For a toy quadcopter's 7 g camera, 300,000 a year, this piece closes the front of the housing, shows the lens and keeps it pointing straight ahead through bumps. All from the centre of the housing's mouth: the mouth is 25.6 x 20 mm with 8.8 mm corners and 0.9 mm walls, cut back 0.35 mm outside over its last 0.7 mm to leave a groove, it has 1.1 mm pilots for 1.4 mm screws 8.6 mm either side and 3.3 mm up, in bosses that run out to the side walls, a lead leaves by a notch 2 mm high in one side, 2.8 mm down, and a 0.8 mm board, centred 0.2 mm up, ends 0.5 mm inside and needs its front edge held. The lens module has a body of 8 x 8 x 2.5 mm and a barrel 7 mm across and 3.6 mm long, on an axis 2.2 mm down, with its body's front face 2.2 mm ahead.

Holding the lens straight comes first. The barrel sits in a 7.1 mm bore, and two cheeks 8.1 mm apart keep the module's body level while its glue sets. In front of the barrel a lip about 1 mm thick, with an opening that widens from about 5.6 mm, shields the lens.

The outside is a shallow dome, 5 mm deep, that starts flush with the housing behind the groove, and the lens's ring stands out to 6.8 mm. It is moulded in ABS with walls of about 1 mm, but up to about 1.8 mm round the lens and beside the screws, where sink marks may show. It is parted at the rim; pins in the mould form the screw wells and the lens's opening.

A spigot 1.2 mm long enters the mouth with 0.07 mm of play and lines the two parts up. It is left out at the sides, clear of the screws' bosses and the lead. Two forks with 0.9 mm slots take the board's front edge. The slots have no lead-in and only 0.05 mm to spare above and below, so the edge is set in them while the board still stands a few millimetres out of the mouth, and board and nose are pushed home together. The screws go in from the front, in wells 2.9 mm across beside the lens.

CAD program (CadQuery, mm):

```python
"""Camera nose, in the craft's coordinates: the centre of the housing's mouth is at (0, -24.5, 36.5), the lens looks along -y, and z is up."""

import math
import cadquery as cq

DRAFT = 0.6
CLEAR_D = 1.6
WELL_D = 2.9
TUBE_D = 4.7
UNDER_HEAD = 1.2
WALL = 0.9
CAMERA = (25.6, 20)
CAMERA_Z = 36.5
CAMERA_Y = -24.5
CAMERA_CORNER = 8.8
NOSE = ((0, 0, 0), (1.6, 0.9, 42), (3.1, 2.9, 59), (4.3, 5.4, 68), (5, 7.6, 80))  # depth, how far the outline has drawn in, and its slope
EYE_Z, EYE_D, EYE_BORE, EYE_Y = 34.3, 10.4, 5.6, -31.3
CAMERA_SCREWS = ((8.6, 39.8), (-8.6, 39.8))
SPIGOT_L = 1.2
SPIGOT_ENDS = (55, -25)
FORK_X = 8.6
IMAGER, IMAGER_Y, IMAGER_BARREL = (8, 2.5, 8), -26.7, (7, 3.6)  # 2 megapixel module with an M7 lens
CAMERA_BOARD = (22.6, 28, 0.8)
CAMERA_BOARD_AT = (0, -10, 36.3)


def pin(at, d, z0, z1, draft=0):
    """A round boss or hole at an x and z of the craft, between two depths from the mouth, d across at z0, that widens toward z1 by its draft."""
    start = (at[0], CAMERA_Y - z0, at[1])
    if not draft:
        return cq.Workplane("XZ", origin=start).circle(d / 2).extrude(z1 - z0)
    far = d + 2 * abs(z1 - z0) * math.tan(math.radians(draft))
    return cq.Workplane(obj=cq.Solid.makeCone(d / 2, far / 2, abs(z1 - z0), cq.Vector(*start), cq.Vector(0, z0 - z1, 0)))


def block(x, y, z):
    """A block between two values each of x, y and z."""
    (x0, x1), (y0, y1), (z0, z1) = sorted(x), sorted(y), sorted(z)
    return cq.Workplane("XY", origin=(x0, y0, z0)).box(x1 - x0, y1 - y0, z1 - z0, centered=False)


def rib(at, size, z0, z1):
    """A block around an x and z of the craft, at size at depth z0, that widens toward depth z1 by the draft."""
    grow = 2 * (z1 - z0) * math.tan(math.radians(DRAFT))
    return (
        cq.Workplane("XZ", origin=(at[0], CAMERA_Y - z0, at[1]))
        .rect(*size)
        .workplane(offset=z1 - z0)
        .rect(size[0] + grow, size[1] + grow)
        .loft(ruled=True)
    )


def about(middle, size):
    return middle - size / 2, middle + size / 2


def polar(radius, angle):
    return radius * math.cos(math.radians(angle)), radius * math.sin(math.radians(angle))


def outline(inset):
    """The housing's rounded outline, drawn in by inset."""
    return (
        cq.Sketch()
        .rect(CAMERA[0] - 2 * inset, CAMERA[1] - 2 * inset)
        .vertices()
        .fillet(CAMERA_CORNER - inset)
        .reset()
    )


def nose_body(inset):
    sections = []
    for depth, drawn, slope in NOSE:
        droop, (inward, back) = 0.1 * drawn, polar(inset, slope)
        plane = cq.Plane.named("XZ", origin=(0, CAMERA_Y - depth + back, CAMERA_Z - droop))
        sections.append(outline(drawn + inward).wires().val().moved(cq.Location(plane)))
    return cq.Workplane(obj=cq.Solid.makeLoft(sections))


def make_camera_nose():
    eye = (0, EYE_Z)
    seat, front = CAMERA_Y - IMAGER_Y, CAMERA_Y - EYE_Y

    room = nose_body(WALL + 0.15).cut(pin(eye, IMAGER_BARREL[0] + 2 * WALL + 0.1, seat, 8, 1))
    for x, z in CAMERA_SCREWS:
        room = room.cut(pin((x, z), TUBE_D - 0.2, 0, 8, 1))
        room = room.cut(block((x, 2 * x), (CAMERA_Y - 3, CAMERA_Y), about(z, TUBE_D - 1)))

    # a spigot for the case, cheeks that keep the module level, and forks for the board's front edge
    spigot = cq.Workplane("XZ", origin=(0, CAMERA_Y + SPIGOT_L, CAMERA_Z))
    fittings = (
        spigot.placeSketch(outline(WALL + 0.07)).extrude(SPIGOT_L + 3)
        .cut(spigot.placeSketch(outline(2 * WALL + 0.15)).extrude(SPIGOT_L + 3))
    )
    x, z = CAMERA[0] / 2 - CAMERA_CORNER, CAMERA[1] / 2 - CAMERA_CORNER
    high, low = (polar(CAMERA[0], angle) for angle in SPIGOT_ENDS)
    gap = ((x, -z), (x + low[0], low[1] - z), (x + high[0], high[1] + z), (x, z))
    for side in (1, -1):
        fittings = fittings.cut(spigot.polyline([(side * u, v) for u, v in gap]).close().extrude(SPIGOT_L + 3))

    edge, level = CAMERA_BOARD_AT[1] - CAMERA_BOARD[1] / 2, CAMERA_BOARD_AT[2] + CAMERA_BOARD[2] / 2
    for side in (1, -1):
        fittings = (
            fittings
            .union(rib((side * (IMAGER[0] / 2 + 0.55), EYE_Z), (1, IMAGER[2] - 2), 0.5, front))
            .union(rib((side * FORK_X, level), (1, CAMERA_BOARD[2] + 2.1), -SPIGOT_L - 0.3, front))
            .cut(block(about(side * FORK_X, 2), (edge - 0.05, 0), about(level, CAMERA_BOARD[2] + 0.1)))
        )

    within = (
        nose_body(WALL / 2)
        .union(block(about(0, CAMERA[0]), (CAMERA_Y - WALL / 2, 0), about(CAMERA_Z, CAMERA[1])))
        .intersect(fittings)
    )

    nose = (
        nose_body(0)
        .union(pin(eye, EYE_D - 0.6, front - 0.7, 2, 8))
        .union(pin(eye, EYE_D - 2.4, front, front - 1, 15))
        .cut(room)
        .union(within)
    )

    # The screws' wells and the lens's opening.
    for screw in CAMERA_SCREWS:
        nose = nose.cut(pin(screw, WELL_D, UNDER_HEAD, 8, 1)).cut(pin(screw, CLEAR_D, -0.1, 2))
    return (
        nose
        .cut(pin(eye, EYE_BORE, front - 1.2, 9, 10))
        .cut(pin(eye, IMAGER_BARREL[0] + 0.1, seat - 0.1, seat + IMAGER_BARREL[1]))
    )


result = make_camera_nose()
```
